How far a picker's arm drops into the mould is set by hand, anywhere within 550 mm, by moving this part along the arm's 20 mm chromed guide shaft. It travels down with the shaft and lands on a fixed shock absorber, whose axis is parallel to the shaft and 40 mm in front of it. The absorber's cap is 19 mm across with a 3 mm rounded edge. Each landing brings 600 N, several times a minute, and the setting must not creep or mark the shaft. Behind the shaft, a cylinder's band comes within 23.5 mm of the shaft's axis. Yearly number: 300.

The shaft runs in ball bushings, so nothing may dig into it: the stop grips all round. It is a ring of 16 mm radius on a 20 mm bore, which also passes the band by 7.5 mm. A 2 mm slit runs out through the nose, and two M6 screws close it. At 8 kN a screw and a friction of 0.1 they could hold about 3 kN, five times the landing force, before the loss in bending the ring.

The nose is 24 mm wide and reaches 51 mm from the shaft. Its lower edge has a 4 mm chamfer, which leaves a flat out to 47 mm, just past the flat of the absorber's cap at 46.5 mm.

A height of 32 mm gives room for the two screws, 16 mm apart, and a long grip against the 24 N m of tilt. It is milled from 6061, softer than the chrome.

The model, in build123d:

```python
"""Stroke stop."""

import math
from build123d import *

X = Vector(1, 0, 0)
Z = Vector(0, 0, 1)
CUT = Mode.SUBTRACT
CLEAR = {3: 3.4, 4: 4.5, 5: 5.5, 6: 6.6, 8: 9}
LEAD = 0.5  # lead-in chamfer of bores and shaft ends
SLIT = 2
SHAFT_Y = -42
SHAFT_D = 20
SHOCK_Y = -82
STROKE_STOP_H = 32
STROKE_STOP_HALF = 12
STROKE_SCREW_Y = -68
STROKE_SCREWS = (8, 24)
STOP_CHAMFERS = (4, 8)  # under and over its nose
RING_R = 16


def block(xs, ys, zs, mode=Mode.ADD):
    add(Solid.make_box(xs[1] - xs[0], ys[1] - ys[0], zs[1] - zs[0], Plane((xs[0], ys[0], zs[0]))), mode=mode)


def hole(d, spots, way, depth, lead=0):
    """Holes from the spots along way; lead chamfers their mouths."""
    cuts = [Solid.make_cylinder(d / 2, depth, Plane(at, z_dir=way)) for at in spots]
    add(cuts, mode=CUT)
    if lead:
        add([Solid.make_cone(d / 2 + lead, d / 2, lead, Plane(at, z_dir=way)) for at in spots], mode=CUT)


def vee(start, end, way, depth, angle=45):
    """A V-groove whose root runs from start to end and which opens along way."""
    start, run = Vector(start), Vector(end) - Vector(start)
    side = way.cross(run).normalized() * depth * math.tan(math.radians(angle))
    add(Solid.extrude(Face(Wire.make_polygon([start, start + way * depth + side, start + way * depth - side])), run), mode=CUT)


def outline(points):
    """A face from corners (a, b) or (a, b, radius)."""
    face = Face(Wire.make_polygon([p[:2] for p in points]))
    for p in points:
        if len(p) > 2:
            face = face.fillet_2d(p[2], [min(face.vertices(), key=lambda v: math.dist((v.X, v.Y), p[:2]))])
    return face if face.normal_at().Z > 0 else -face


def both(size):
    return -size / 2, size / 2


STOP_NOSE = SHOCK_Y - SHAFT_Y - 11


def stroke_stop_outline():
    half = STROKE_STOP_HALF
    with BuildSketch() as face:
        Circle(RING_R)
        add(outline([(-half, 0), (-half, STOP_NOSE, 8), (half, STOP_NOSE, 8), (half, 0)]))
        fillet([v for v in face.vertices() if -RING_R < v.Y < -1], 8)
    return face.sketch


half = STROKE_STOP_HALF
with BuildPart() as part:
    extrude(stroke_stop_outline(), STROKE_STOP_H)
    hole(SHAFT_D, [(0, 0, STROKE_STOP_H)], -Z, STROKE_STOP_H, LEAD)
    for z, way, size in zip((0, STROKE_STOP_H), (-Z, Z), STOP_CHAMFERS):
        vee(*(Vector(x, STOP_NOSE, z) - way * size for x in (-half, half)), way, size)
    block(both(SLIT), (STOP_NOSE, 0), (0, STROKE_STOP_H), CUT)
    spots = [Vector(0, STROKE_SCREW_Y - SHAFT_Y, z) for z in STROKE_SCREWS]
    hole(CLEAR[6], spots, -X, half)
    hole(11, [p - X * half for p in spots], X, 4)
    hole(6, spots, X, half)

result = part.part
```
